A camera holder on a racing quadcopter rests at its front on a short swinging link, which leans from 29 degrees back to 25 degrees forward as the pilot sets the tilt. Its foot turns between two plates with 20 mm between them and its head between two lugs equally far apart, 17.5 mm above; at each end an M3 standoff, 20 mm long and 5 mm across with a knurl, runs across and has to turn with the link and not spin while its screws are tightened. A knock on the camera puts up to 45 N along the link, parked cars reach 60 °C, and the yearly need is 500.

With 45 N on a web of 5 x 19.6 mm the stress is below 1 MPa, so the grip on the standoffs decides the shape, not the load. One wide piece, not two separate bars, keeps both standoffs parallel.

It is 19.6 mm wide. The standoffs stand out by 0.2 mm on each side, so the screws clamp metal against the plates and lugs, and the print isn't squeezed.

PETG is stiff enough and stays firm at 60 °C. The link is printed on its side, so the bores stand upright and the layers run round them as hoops. Both are reamed to 4.95 mm and hold the knurls. The ends have a 4.2 mm radius, which leaves a 1.7 mm wall, and 5 mm fillets join them to the web.

The part in build123d (millimetres):

```python
"""Front link."""

from build123d import *

STANDOFF_SEAT = 4.95  # a bore that is reamed after printing, and that the knurl bites into
LEAD_IN = 0.3  # chamfer on the mouths and edges that meet in assembly
CAGE_W = 20  # between the plates and between the lugs: the length of a stock standoff
PRINT_PLAY = 0.4
LINK_W = CAGE_W - PRINT_PLAY
FRONT_LINK_L, FRONT_LINK_R, FRONT_LINK_WEB, FRONT_LINK_FILLET = 17.5, 4.2, 5, 5


def standoff_seat(length):
    """The bore of a print that a standoff is pressed into: along z about the origin, with a lead-in at both mouths."""
    r, end = STANDOFF_SEAT / 2, length / 2
    with BuildPart(mode=Mode.PRIVATE) as bore:
        with BuildSketch(Plane.XZ):
            Polygon((0, -end), (r + LEAD_IN, -end), (r, LEAD_IN - end), (r, end - LEAD_IN), (r + LEAD_IN, end), (0, end), align=None)
        revolve(axis=Axis.Z)
    return bore.part


with BuildPart() as link:
    with BuildSketch(Plane.YZ) as side:
        Rectangle(FRONT_LINK_WEB, FRONT_LINK_L, align=(Align.CENTER, Align.MIN))
        with Locations((0, 0), (0, FRONT_LINK_L)):
            Circle(FRONT_LINK_R)
        fillet(side.vertices().filter_by_position(Axis.Y, 1, FRONT_LINK_L - 1), FRONT_LINK_FILLET)
    extrude(amount=LINK_W / 2, both=True)
    chamfer(link.faces().filter_by(Axis.X).edges(), LEAD_IN)
    with Locations(Plane.YZ), Locations((0, 0), (0, FRONT_LINK_L)):
        add(standoff_seat(LINK_W), mode=Mode.SUBTRACT)

result = link.part
```
